A spring pushes a plunger out of its cup with about 7 N. Something has to stop it, so that the pair can be filled with oil, tested and handled as a closed unit.

The cup's bore is 8.0 mm, with a groove inside it 8.6 mm across and 0.6 mm wide. The plunger is 7.99 mm across and drops over a 45 degree shoulder to a 6.9 mm neck, which points out of the cup. The stop has to go in last, along the bore and round the neck, and then catch the shoulder. It carries no valve load. It works in engine oil up to 130 °C, and we fit 200,000 a year by machine.

An open hoop of round spring wire can be squeezed to pass the bore and then opens by itself into the groove.

The wire size follows from the way in. Squeezed to 8.0 mm outside, a ring of 0.5 mm wire is 7.0 mm inside and just clears the 6.9 mm neck. With 0.6 mm wire it would be 6.8 mm and jam.

In the groove the ring is 8.6 mm outside and 7.6 mm inside, so it overlaps the plunger by about 0.2 mm all round. The round wire meets the 45 degree shoulder squarely, and the plunger's push presses the ring outward into its groove.

The hoop covers 320 degrees. The gap is 2.8 mm along the wire's centre line, and squeezing the ring takes up 1.9 mm of it, so the ends don't meet.

The model, in CadQuery:

```python
"""Plunger ring. Keeps the plunger in the cup against its spring, so that the adjuster is filled, tested and fitted as a closed unit."""

import cadquery as cq

RING_ARC = 320
KEEPER_WIRE = 0.5
KEEPER_D = 8.1
d = KEEPER_D
wire = KEEPER_WIRE

ring = (
    cq.Workplane("XZ")
    .moveTo(d / 2, 0)
    .circle(wire / 2)
    .revolve(RING_ARC, (0, 0, 0), (0, 1, 0))
)

result = ring
```
